A mobile gantry robot stands on two upright rectangular frames, one on each side of an open bay. This part is the upright at each corner; 20 are needed a year.

- It joins a sill below and a top rail above, both 120 × 50 mm box section with a 3 mm wall. The finished frame is 860 mm high outside, with closed, flush corners.
- It carries 2.3 kN downwards and a 200 N push across the bay at its top, with less than 0.5 mm of give.
- A safety light curtain, 30 mm square, is held on the outer face by two M4 screws 588 mm apart. Measured from the post's middle, the curtain's centre lies 45 mm towards the bay and 64 mm down. Its 5 mm lead enters the post at mid-height.
- One part must serve front and rear, left and right.
- Indoor factory, painted.

The neighbours are 120 × 50 × 3 mm tube, so I use the same section in S235, sawn and welded. Mitred ends close the corners without caps: the outer face is 860 mm long, the inner one 760 mm.

The push bends the tube across its 120 mm depth, where I is 1.69 million mm⁴. It gives 200 × 860³ / (3 × 210,000 × 1.69 million) = 0.12 mm. The downward load on 960 mm² is only 2.4 MPa.

A 3 mm wall is too thin for a good M4 thread, so the curtain's screws go into rivet nuts in 6 mm holes. Two of the four corners use the post upside down. I therefore drill holes at 230 and 358 mm both above and below the middle; each post uses one pair. The 9 mm lead hole sits at mid-height, so it is right either way up. Sawn ends are deburred before welding.

The model, in build123d:

```python
"""Portal post."""

from build123d import *

def grid(us, vs):
    return [(u, v) for u in us for v in vs]


def both(half, middle=0):
    return (middle - half, middle + half)


RIVET_D = {3: 5, 4: 6, 5: 7, 6: 9}
CENTRE = [(0, 0)]
SAWN_EDGE_R = 0.2
LEAD_HOLE = 9
FRAME_LOW = 90
FRAME_TOP = 950
TUBE_W, TUBE_H, TUBE_WALL = 120, 50, 3
POST_Z = (FRAME_LOW + FRAME_TOP) / 2
CURTAIN_X = 45
CURTAIN_Z = 456
CURTAIN_HOLES = grid([0], both(294))
WAYS = {"+x": (1, 0, 0), "-x": (-1, 0, 0), "+y": (0, 1, 0), "-y": (0, -1, 0), "+z": (0, 0, 1), "-z": (0, 0, -1)}
FLOOR = Pos(0, 0, 0)


def seats(way, level, points=CENTRE, frame=FLOOR):
    """Places on a face that looks toward `way`; the points are given in the other two axes."""
    k = "xyz".index(way[1])
    return [frame * Plane((*p[:k], level, *p[k:]), WAYS["+y" if k == 0 else "+x"], WAYS[way]).location for p in points]


def across(axis, level):
    return {"x": Plane.YZ.offset(level), "y": Plane.XZ.offset(-level), "z": Plane.XY.offset(level)}[axis]


def oblong(u, v):
    return [(u[0], v[0]), (u[1], v[0]), (u[1], v[1]), (u[0], v[1])]


def prism(axis, span, outline, radius=0, mode=Mode.ADD):
    """An outline with rounded corners, extruded along an axis."""
    with BuildSketch(across(axis, span[0])) as section:
        Polygon(*outline, align=None)
        if radius:
            fillet(section.vertices(), radius)
    extrude(section.sketch, span[1] - span[0], dir=WAYS["+" + axis], mode=mode)


def boss(axis, span, d, points=CENTRE, mode=Mode.ADD):
    with Locations(*seats("+" + axis, sum(span) / 2, points)):
        Cylinder(d / 2, abs(span[1] - span[0]), mode=mode)


def holes(axis, span, d, points=CENTRE):
    boss(axis, span, d, points, Mode.SUBTRACT)


def tube(axis, span, u, v, wall=TUBE_WALL, side_view=None):
    """Box section, sawn square or to its outline as seen along x; the ends are deburred by hand before welding."""
    prism(axis, span, oblong(u, v), 2 * wall)
    prism(axis, span, oblong((u[0] + wall, u[1] - wall), (v[0] + wall, v[1] - wall)), wall, Mode.SUBTRACT)
    if side_view:
        prism("x", (u[0] - wall, u[1] + wall), side_view, mode=Mode.INTERSECT)
    fillet([edge for end in faces() if end.inner_wires() for edge in end.edges()], SAWN_EDGE_R)


def mitred_tube(axis, length, width, outside):
    """A side of a portal, along y or z; `outside` is the sign of its long face."""
    long, short, face = length / 2, length / 2 - TUBE_H, outside * TUBE_H / 2
    outline = [(-long, face), (long, face), (short, -face), (-short, -face)]
    tube(axis, both(long), both(width / 2), both(TUBE_H / 2), side_view=outline if axis == "y" else [p[::-1] for p in outline])


with BuildPart() as post:
    mitred_tube("z", FRAME_TOP - FRAME_LOW, TUBE_W, -1)
    heights = [way * (CURTAIN_Z - POST_Z + z) for _, z in CURTAIN_HOLES for way in (1, -1)]
    holes("y", (-TUBE_H / 2, 0), RIVET_D[4], grid([CURTAIN_X], heights))
    holes("y", (-TUBE_H / 2, 0), LEAD_HOLE, [(CURTAIN_X, 0)])

result = post.part
```
